A coil spring presses each drive wheel of our robot to the floor. Its upper end needs a seat that also keeps it in place under the chassis tray.

Measure down from the tray's underside. The tray is 4 mm painted steel with one 5.5 mm hole on the spring's axis, reached from above. The spring is 34 mm outside, of 3.2 mm wire, and its end must bear 2 mm below the tray. It pushes with 238 N at rest, and between 169 and 324 N over the arm's travel, during which its lower end tilts by 9 degrees in all. At full compression a tongue on the arm comes up inside the coil to 40 mm below the tray.

Dust and mop water reach this spot. The spring must not wear through the tray's paint. Make 800 a year.

The spring's inside is 34 - 6.4 = 27.6 mm. A 26 mm boss leaves 0.8 mm all round, enough for the coil to tilt without slipping off. The boss ends 16 mm below the tray, so 14 mm of it stands in the coil and 24 mm remain to the arm's tongue at full compression.

Above it a flange of 37 × 2 mm keeps the steel coil off the paint, with 1.5 mm to spare round the wire. Even 324 N on the end coil is only about 1 MPa, so plastic will do. Acetal doesn't rust, takes up little water and slides well against the wire.

It is a plain turned piece from rod. A 2 mm chamfer leads the spring on. The central bore is threaded M5 along its length, so one screw from above holds it with no nut to reach inside the spring.

CAD program (build123d, mm):

```python
"""Spring guide, drawn upside down: z = 0 lies against the tray's underside, and z runs down into the spring."""

from build123d import *

SPRING_D = 34
SEAT_T = 2
GUIDE = (26, 16)


def turned(*points):
    """Half the section of a turned piece, from (diameter, z) or (diameter, z, chamfer)."""
    with BuildSketch(mode=Mode.PRIVATE) as sketch:
        Polygon(*[(p[0] / 2, p[1]) for p in points], align=None)
        for p in points:
            if len(p) > 2:
                chamfer(sketch.vertices().sort_by_distance((p[0] / 2, p[1]))[0], p[2])
    return Plane.XZ * sketch.sketch


(d, long), flange = GUIDE, SPRING_D + 3
with BuildPart() as guide:
    revolve(turned((5, 0), (flange, 0), (flange, SEAT_T), (d, SEAT_T), (d, long, 2), (5, long)), Axis.Z)

result = guide.part
```
